The upper deck of a four-rotor spraying drone ties the arms together and roofs the electronics. Measure from the craft's centre, x across and y rearward.

- Four root blocks, 40 mm wide, lie under it on lines from (0, ±15) at 44° to x. Each has M3 threads 147, 167 and 187 mm along its line, 15.5 mm to either side.
- From 188 mm outward, lugs 18 mm wide rise past the plate on each line.
- M3 points: spacers at (±50, ±88) and (±105, ±53), a handle at (±96, ±22), and an aerial foot at ±9 mm about (0, -110).
- Foam strips 5 mm wide seal against its underside, centred on x = ±117 and y = ±128.
- Full thrust pushes inward along each line with 800 N.
- It gets wet outdoors. 200 a year.

The work is in the four arm lines; the rest is a lid. I make it flat, laser-cut from 2 mm 7075-T6 and anodised.

The middle is 240 x 262 mm, so its edge passes the foam strips by 0.5 mm. An ear 42 mm wide follows each arm line and covers its root block. Beside a pair of 3.4 mm holes, (42 - 6.8) x 2 = 70 mm² remains, and 800 N gives 11 MPa. The six screws share the push at about 130 N each. Where an ear leaves the deck I put a 12 mm radius, because a sharp corner there would sit right in the load path.

The ears end 192.5 mm along their lines. A notch 19 mm wide in each end leaves 0.5 mm round the rising lugs. All 40 holes are the same size, so everything is cut in one pass.

The model, in build123d:

```python
"""Top plate."""

import math
from build123d import *

CLEAR = {3: 3.4, 4: 4.5}
CORNERS = [(-1, -1), (1, -1), (-1, 1), (1, 1)]


def sin(degrees):
    return math.sin(math.radians(degrees))


def cos(degrees):
    return math.cos(math.radians(degrees))


def four(x, y):
    return [(i * x, j * y) for i, j in CORNERS]


SPLAY = 19
LEG_LENGTH = 436
LEG_SEAT = 15
TEE_SEAT = 16.5
SLEEVE_D = 32
LEG_RUN = LEG_SEAT + LEG_LENGTH + TEE_SEAT
DECK_Z = SLEEVE_D / 2 + LEG_RUN * cos(SPLAY)  # underside of the bottom plate
PLATE, GAP = 2, 40
FLOOR_Z = DECK_Z + PLATE
ARM_Z = FLOOR_Z + GAP / 2
DECK_X, DECK_Y, DECK_R, EAR_WIDE, EAR_END, EAR_ROOT_R = 120, 131, 2, 42, 192.5, 12
SPACERS = four(50, 88) + four(105, 53)
HANDLE_X = 96
HANDLE_SCREW_Y = 22
MAST_Y = -110
FOOT_SCREWS = four(9, 9)
ARM_ANGLE = 44
ARM_Y = 15
JOINT_X = 198
ROOT_FACE = 10
ROOT_SCREWS = [(x, y) for x in (-51, -31, -11) for y in (-15.5, 15.5)]
LUG_OUT = 9
LUG_ROOM = 0.5


def near(vertices, *points):
    return [min(vertices, key=lambda v: math.dist((v.X, v.Y), p)) for p in points]


ARMS = [Location((0, j * ARM_Y, ARM_Z), (0, 0, math.degrees(math.atan2(j * sin(ARM_ANGLE), i * cos(ARM_ANGLE))))) for i, j in CORNERS]
HINGES = [arm * Pos(JOINT_X, 0, 0) for arm in ARMS]


def spot(frame, x=0, y=0, z=0):
    return (frame * Pos(x, y, z)).position


def plan(frames, points):
    return [tuple(spot(frame, x, y))[:2] for frame in frames for x, y in points]


ROOT_HOLES = plan(HINGES, ROOT_SCREWS)
HANDLE_HOLES = four(HANDLE_X, HANDLE_SCREW_Y)
MAST_HOLES = [(x, MAST_Y + y) for x, y in FOOT_SCREWS]
TOP_HOLES = ROOT_HOLES + SPACERS + HANDLE_HOLES + MAST_HOLES


def deck_outline():
    with BuildSketch() as deck:
        Rectangle(2 * DECK_X, 2 * DECK_Y)
        with Locations(*(Location((0, arm.position.Y), arm.orientation.Z) for arm in ARMS)):
            Rectangle(EAR_END, EAR_WIDE, align=(Align.MIN, Align.CENTER))
        tips = deck.vertices().filter_by(lambda v: abs(v.X) > DECK_X + 1 or abs(v.Y) > DECK_Y + 1)
        roots = [v for v in deck.vertices() if v not in tips]
        fillet(roots, EAR_ROOT_R)
        fillet(near(deck.vertices(), *((v.X, v.Y) for v in tips)), DECK_R)
    return deck.sketch


with BuildPart() as plate:
    extrude(deck_outline(), PLATE)
    with Locations(*TOP_HOLES):
        Hole(CLEAR[3] / 2)
    with BuildSketch(), Locations(*(Pos(0, 0, -ARM_Z) * hinge for hinge in HINGES)):  # notches for the catch lugs
        RectangleRounded(2 * (ROOT_FACE + LUG_ROOM), 2 * (LUG_OUT + LUG_ROOM), 1)
    extrude(amount=PLATE, mode=Mode.SUBTRACT)

result = plate.part
```
